- Landing gear for one side of a 60 kg drone: it joins the front and rear arms to the ground.
- Datum: ground below the aircraft's centre; distances are outward, fore or aft, and up.
- Two sockets, 25.2 mm bore and 38 mm deep, open downward with a 3° lean. Their floors are at 226, 226, 437 mm. A 4 mm bolt crosses each, 22 mm below its floor and parallel to the arm, which runs at 45° in plan and rises 3° outward.
- Foam feet, 24 mm bore and 50 mm outside, lie fore and aft, 327 mm out, from 176 to 338 mm.
- A crossbar clamps round a 25 mm section at 265, 302 ahead, 226 mm.
- The engine takes 170 mm from the centreline.
- Hard landing: 441 N on each foot.
- 200 a year.

Two legs and a skid can be one tube, which saves two joints where the bending is greatest. I use 25 × 1.5 mm tube in 6063-T6, bent four times to a 50 mm centreline radius. That is only two diameters and stretches the outside by about 25%, while T6 breaks at roughly 12%. So the tube is bought and bent in T4, and aged to T6 afterwards. The bends still need a mandrel and a check for cracks.

Each end runs straight into its socket and on for 44 mm before the first bend, then slopes outward to the skid, the front one through the crossbar's clamp. The skid's corners are laid out 430 mm fore and aft. The bends take 89 mm of that, which leaves the skid straight to 341 mm, just past the feet. The feet's bore is 1 mm under the tube, so they grip by themselves.

From the middle of a foot to the farthest point of the bend is 134 mm: 441 N gives 59 N m and 96 MPa, against a yield of roughly 200. Landing on a stone is worse and has to be tested. The 4.2 mm bolt holes lie inside the sockets.

The model, in build123d:

```python
"""Leg frame."""

from build123d import *

ARM_HEIGHT = 450
DIHEDRAL = 3
ARM_ANGLES = {"front left": 225, "front right": 315, "rear left": 135, "rear right": 45}
LEG_X = 318
BOLT_HOLE = 4.2
CLAMP_FLAT = 30
LEG_BOLT_Z = -52
LEG_D = 25
LEG_WALL = 1.5
LEG_BEND_R = 50
KNEE_Z = -127
SKID_X = 327
SKID_CORNER_Y = 430
FOOT_D = 50
X = Vector(1, 0, 0)
UP = (Align.CENTER, Align.CENTER, Align.MIN)
CUT = Mode.SUBTRACT


def facing(point, way):
    """A place at the point whose z looks that way."""
    return Plane(origin=point, z_dir=way).location


def rod(points, way, d, length, mode=Mode.ADD):
    """Cylinders that start at the points and run that way."""
    with Locations(*[facing(p, way) for p in points]):
        Cylinder(d / 2, length, align=UP, mode=mode)


def hole(points, way, d, depth):
    rod(points, way, d, depth, CUT)


def arm_frame(angle):
    return Pos(0, 0, ARM_HEIGHT) * Rot(0, 0, angle) * Rot(0, -DIHEDRAL, 0)


def spot(frame, *point):
    return (frame * Pos(*point)).position


def heading(frame, way):
    return spot(frame, *way) - frame.position


LEG_TOP = spot(arm_frame(ARM_ANGLES["front right"]), LEG_X, 0, -CLAMP_FLAT)
LEG_KNEE = spot(arm_frame(ARM_ANGLES["front right"]), LEG_X, 0, KNEE_Z)
LEG_CORNER = Vector(SKID_X, -SKID_CORNER_Y, FOOT_D / 2)
LEG_PATH = [LEG_TOP, LEG_KNEE, LEG_CORNER] + [Vector(p.X, -p.Y, p.Z) for p in (LEG_CORNER, LEG_KNEE, LEG_TOP)]
LEG_BOLTS = [(spot(arm_frame(ARM_ANGLES[a]), LEG_X, 0, LEG_BOLT_Z), heading(arm_frame(ARM_ANGLES[a]), X)) for a in ("front right", "rear right")]

with BuildPart() as leg:
    with BuildLine() as path:
        FilletPolyline(*LEG_PATH, radius=LEG_BEND_R)
    with BuildSketch(Plane(origin=LEG_TOP, z_dir=LEG_KNEE - LEG_TOP)):
        Circle(LEG_D / 2)
        Circle(LEG_D / 2 - LEG_WALL, mode=CUT)
    sweep(path=path.wire())
    for at, way in LEG_BOLTS:
        hole([at - way * LEG_D], way, BOLT_HOLE, 2 * LEG_D)

result = leg.part
```
